Design the small pinion that turns on a fixed Ø1 mm pin and passes the motor's drive on to the second gear wheel of a lock actuator.

Heights are from the fixed pad Ø2.2 at the pin's foot:
- a plastic wheel, 1.0 mm wide, is pressed on from 0.1 to 1.1; its opening suits a hub Ø3.6 with flats 1.9 apart
- the driven wheel lies from 1.4 to 2.5: 40 teeth, module 0.2, 20 degrees, shift -0.55, tips Ø8.26, centres 5.0; ratio 4; it is fitted later, endways from above
- a fixed plate lies at 2.8

Up to 5,700 rpm in both directions. A blow at the end of the stroke brings 6.6 mN m. The mesh tolerates centres only 0.1 mm too far apart. Light grease, humid indoor air, 500,000 a year.

Ten teeth of module 0.2 leave little metal round a 1 mm pin. A positive shift of 0.55 avoids undercut and leaves a rim of 0.28 mm between roots and bore. At 1 mm pitch radius the blow is 6.6 N, so the part is 42CrMo4, hardened, and phosphated against rust.

Metal injection moulding forms teeth, flatted hub and bore together. The flats drive the plastic wheel, which a round press fit on so short a hub might not.

The part runs on a round foot, 0.3 mm high and narrower than the flats. The hub starts behind it, so the gates on the hub's ends can't touch the pad. The length of 2.6 mm leaves 0.1 mm of play at each end. The bore is 1.04 mm and held to -0.02/+0.04, because its play adds to the centre distance. The upper tooth ends are chamfered for the wheel that slides on.

The part in CadQuery (millimetres):

```python
"""First pinion, foot down. The pad that the brief measures from lies at z = 1.4, so the part runs from z = 1.5 to 4.1."""

import math
import cadquery as cq

BACK_WALL = 1.2
SMALL_LEAD_IN = 0.1
STAGES = [(0.2, 10, 36, 1.0), (0.2, 10, 40, 1.1), (0.2, 10, 40, 1.5), (0.3, 9, 30, 3.2)]
PRESSURE_ANGLE = 20
SHIFT = 0.55
PINION_ADDENDUM = 1.45
TIP_CLEARANCE = 0.07
GAP, END_PLAY = 0.3, 0.1  # between wheels and walls, and at each end of a hub
SHORT_PIN = (1.0, 4.4)
BORE_PLAY = 0.04
HUB_D = 3.6
HUB_FLATS = 1.9
HUB_PRESS = 0.04
GATE_SUNK = 0.3
WHEEL_1_Z = BACK_WALL + GAP
WHEEL_2_Z = WHEEL_1_Z + STAGES[0][3] + GAP
PLATE_Z = WHEEL_2_Z + STAGES[1][3] + GAP
CENTRES = [module * (small + large) / 2 for module, small, large, _ in STAGES]


def bore(diameter, mouth, floor, lead_in):
    """The room of a hole from the level mouth to the level floor, with its lead-in."""
    r, way = diameter / 2, math.copysign(lead_in, floor - mouth)
    return (
        cq.Workplane("XZ")
        .polyline([(0, mouth), (r + lead_in, mouth), (r, mouth + way), (r, floor), (0, floor)])
        .close()
        .revolve(360, (0, 0, 0), (0, 1, 0))
    )


def tooth_outline(module, teeth, shift, tip_r, root_r, z):
    """Involute teeth with full round roots, the first on +x; shift is in modules."""
    angle, pitch = math.radians(PRESSURE_ANGLE), 2 * math.pi / teeth
    base_r = module * teeth / 2 * math.cos(angle)
    half = (math.pi / 2 + 2 * shift * math.tan(angle)) / teeth + math.tan(angle) - angle
    rolls = [math.sqrt((tip_r / base_r) ** 2 - 1) * (k / 7) ** 0.8 for k in range(8)]
    flank = [(base_r * math.hypot(1, roll), half - roll + math.atan(roll)) for roll in rolls]

    def at(r, turn):
        return r * math.cos(turn), r * math.sin(turn)

    outline = cq.Workplane("XY", origin=(0, 0, z)).moveTo(*at(base_r, -half))
    for k in range(teeth):
        mid = k * pitch
        outline = (
            outline.spline([at(r, mid - turn) for r, turn in flank])
            .threePointArc(at(tip_r, mid), at(tip_r, mid + flank[-1][1]))
            .spline([at(r, mid + turn) for r, turn in reversed(flank)])
            .threePointArc(at(root_r, mid + pitch / 2), at(base_r, mid + pitch - half))
        )
    return outline.close()


def tip_radii(stage):
    """Of pinion and wheel; the wheel's tips reach to where the pinion's involute begins."""
    module, small, large, _ = STAGES[stage]
    angle = math.radians(PRESSURE_ANGLE)
    return module * (small / 2 + PINION_ADDENDUM), math.hypot(module * large / 2 * math.cos(angle), CENTRES[stage] * math.sin(angle))


def pinion_teeth(stage, z):
    (module, teeth, _, _), (tip_r, mate_r) = STAGES[stage], tip_radii(stage)
    return tooth_outline(module, teeth, SHIFT, tip_r, CENTRES[stage] - mate_r - TIP_CLEARANCE, z)


def end_chamfer(radius, end, way, size):
    """What a chamfer takes off teeth or a shaft of that radius, at the level end, which faces up (way 1) or down (-1)."""
    return (
        cq.Workplane("XZ")
        .polyline([(radius - size, end), (radius + size, end), (radius + size, end - 2 * way * size)])
        .close()
        .revolve(360, (0, 0, 0), (0, 1, 0))
    )


def flatted(diameter, flats):
    """A circle with two flats that face along x."""
    return cq.Sketch().circle(diameter / 2).rect(flats, diameter * 2, mode="i")


shoulder, top = WHEEL_1_Z + STAGES[0][3], PLATE_Z - END_PLAY
hub = (
    cq.Workplane("XY", origin=(0, 0, WHEEL_1_Z + GATE_SUNK))
    .placeSketch(flatted(HUB_D, HUB_FLATS))
    .extrude(shoulder - WHEEL_1_Z - GATE_SUNK)
)
foot = cq.Solid.makeCone(
    HUB_FLATS / 2 - SMALL_LEAD_IN, HUB_FLATS / 2 - HUB_PRESS, GATE_SUNK, pnt=cq.Vector(0, 0, WHEEL_1_Z)
)
pinion = (
    hub.union(cq.Workplane(obj=foot))
    .union(pinion_teeth(1, shoulder).extrude(top - shoulder))
    .cut(end_chamfer(tip_radii(1)[0], top, 1, 2 * SMALL_LEAD_IN))
    .cut(bore(SHORT_PIN[0] + BORE_PLAY, WHEEL_1_Z, top, SMALL_LEAD_IN))
)

result = pinion
```
